- Closes the belt side of a robot arm's elbow against dust, oil mist and knocks. It comes off when the belt is serviced.
- Datum: the elbow axis on the arm's centre plane; x forward, z up along the arm.
- The casting's flat rim lies 64 mm out from the centre plane. It is about 100 × 225 mm, half-round at both ends, with the lower end's centre 16 mm further back. The cover continues this outline.
- M3 threads, 7.5 mm deep, at (39, 22), (35, −63), (23, −150), (−39, 22), (−54, −63) and (−60, −140).
- A foam gasket, 1.5 mm thick with 4.8 mm holes at those screws, seals when squeezed to 1 mm.
- Inside, two 48 mm pulleys turn, one on the axis and one at (−16, −124). Their shafts end 84 mm from the centre plane.
- Nothing may stand more than 110 mm from the centre plane.
- 600 a year.

A light, curved shell that only keeps dirt and fingers out suits injection moulding, and 600 a year can carry one mould. I use ABS, 2.5 mm thick. The shell domes out to 94 mm at the axis, which leaves about 7 mm over the shaft ends.

Foam alone would let each fitter choose the squeeze. So a 4.8 mm foot, 1 mm high, stands round every screw. It bears on the casting, sets the gap and locates the gasket by its holes.

The screw heads sit on 3 mm floors, in slots 6.4 mm wide that run out through the side of the shell. The slots open towards the mould's parting direction and have 1.3° of draft, so two plain mould halves form them without slides. Behind each slot the wall is 1.9 mm.

The part in CadQuery (millimetres):

```python
"""Elbow belt cover. The origin is on the shoulder axis, 280 mm below the elbow axis; the belt side faces -y."""

import math
import cadquery as cq

DRAFT = 1.3  # the links lean in from their parting by this
COVER_WALL = 2.5
COVER_FLOOR = 3  # under a screw's head
NOTCH = 6.4
NOTCH_WALL = 1.8
COVER_FOOT = 4.8  # round each screw a cover stands on the casting, which locates its gasket and sets the squeeze
SEAM_GAP = 1
FORK_FORM = ((154, -69, 37, 96, 5), (200, -65, 40, 96, 5), (245, -56, 49, 94, 5), (280, -52, 52, 94, 5))
FORK_COUNT = 36
CLEARANCE = {3: 3.4}
SEAM = 64
SCREWS = ((39, 302, 30), (35, 217, 0), (23, 130, -30), (-39, 302, 150), (-54, 217, 170), (-60, 140, 200))


def section(row, slope):
    """One outline of a link: two halves that meet on the parting plane y = 0 and lean in from it by slope."""
    station, back, front, half, full, square = row
    middle, depth = (back + front) / 2, (front - back) / 2
    lean = min(slope * half / depth, 0.5)
    power = 2 + (full - 2) * square
    fine = [(math.cos(k * math.pi / 400) ** (2 / power) * (k < 200), math.sin(k * math.pi / 400) ** (2 / full)) for k in range(201)]
    run = [0]
    for a, b in zip(fine, fine[1:]):
        run.append(run[-1] + math.dist(a, b))
    step = run[-1] / 7
    unit = []
    for k in range(8):
        s = run[-1] * k / 7
        i = min(sum(r <= s for r in run), 200)
        unit.append([a + (b - a) * (s - run[i - 1]) / (run[i] - run[i - 1]) for a, b in zip(fine[i - 1], fine[i])])
    ahead, behind = [[(middle + way * depth * u * (1 - lean * v), half * v) for u, v in unit] for way in (1, -1)]
    halves = []
    for side in (1, -1):
        points = [cq.Vector(x, side * y, station) for x, y in ahead + behind[-2::-1]]
        ways = [cq.Vector(-lean * depth, way * side * half, 0) * step for way in (1, -1)]
        halves.append(cq.Edge.makeSpline(points, tangents=ways, parameters=list(range(15)), scale=False))
    return cq.Wire.assembleEdges(halves)


def closing(row, way):
    """Rows that close a link beyond row: a barrel about y."""
    station, back, front, half, full, _ = row
    middle, radius, rows = (back + front) / 2, (front - back) / 2, []
    for angle in (8, 16, 24, 32, 40, 48, 56, 63, 70, 76, 81, 85):
        sin, cos = math.sin(math.radians(angle)), math.cos(math.radians(angle))
        rows.append((station + way * radius * sin, middle - radius * cos, middle + radius * cos, half * (1 - sin**full) ** (1 / full), full, cos**3))
    return rows


def evenly(rows, count):
    """Rows at even steps, on curves that pass through the given ones and never overshoot them."""
    steps = [math.hypot(b[0] - a[0], max(abs(v - u) for u, v in zip(a[1:4], b[1:4]))) for a, b in zip(rows, rows[1:])]
    rates = [[(v - u) / h for u, v in zip(a, b)] for a, b, h in zip(rows, rows[1:], steps)]
    slopes = [rates[0], *([2 * p * q / (p + q) if p * q > 0 else 0 for p, q in zip(a, b)] for a, b in zip(rates, rates[1:])), rates[-1]]
    out = []
    for i in range(count):
        s, k = i * sum(steps) / (count - 1), 0
        while k < len(steps) - 1 and s > steps[k]:
            s, k = s - steps[k], k + 1
        t, h = s / steps[k], steps[k]
        out.append([(1 + 2 * t) * (1 - t) ** 2 * a + t * (1 - t) ** 2 * h * p + t * t * (3 - 2 * t) * b + t * t * (t - 1) * h * q for a, b, p, q in zip(rows[k], rows[k + 1], slopes[k], slopes[k + 1])])
    return out


def skin(wall=0):
    """The outer body of a link or, with wall, the room inside it."""

    def slant(rows, k, i):
        a, b = rows[max(k - 1, 0)], rows[min(k + 1, len(rows) - 1)]
        return math.hypot(1, (b[i] - a[i]) / (b[0] - a[0]))

    rows = [
        (r[0], *(r[i] + way * wall * slant(FORK_FORM, k, i) for i, way in ((1, 1), (2, -1), (3, -1))), r[4], 1)
        for k, r in enumerate(FORK_FORM)
    ]
    rows = closing(rows[0], -1)[::-1] + rows + closing(rows[-1], 1)
    rows = evenly(rows, FORK_COUNT)
    steep = [min(max(slant(rows, k, 1), slant(rows, k, 2)), 6) for k in range(len(rows))]
    wires = [section(row, math.tan(math.radians(DRAFT)) * s) for row, s in zip(rows, steep)]
    return cq.Workplane(obj=cq.Solid.makeLoft(wires))


def notch(width, start, screw):
    """A drafted slot that runs outward from a cover screw."""
    x, y, angle = screw
    low, high = [
        cq.Sketch().rect(24 + size, size).vertices().fillet(size / 2 - 0.01)
        for size in (width, width + 2 * 40 * math.tan(math.radians(DRAFT)))
    ]
    slot = cq.Workplane("XY").placeSketch(low, high.moved(cq.Location((0, 0, 40)))).loft(ruled=True)
    at = rim.plane.location * cq.Location((x, y, start), (0, 0, 1), angle) * cq.Location((12, 0, 0))
    return cq.Workplane(obj=slot.val().moved(at))


seam = cq.Workplane("XZ", origin=(0, -SEAM, 0))
rim = cq.Workplane("XZ", origin=(0, -SEAM - SEAM_GAP, 0))
points = [screw[:2] for screw in SCREWS]

# the cover's outer body with its screw notches, and the room inside it with their bosses
outside = skin().intersect(rim.rect(900, 900).extrude(200))
room = skin(COVER_WALL).intersect(seam.rect(900, 900).extrude(200))
for screw in SCREWS:
    outside = outside.cut(notch(NOTCH, COVER_FLOOR, screw))
    room = room.cut(notch(NOTCH + 2 * NOTCH_WALL, -2, screw))

feet = seam.pushPoints(points).circle(COVER_FOOT / 2).extrude(SEAM_GAP)
holes = seam.pushPoints(points).circle(CLEARANCE[3] / 2).extrude(SEAM_GAP + COVER_FLOOR + 1)

result = outside.cut(room).union(feet).cut(holes)
```
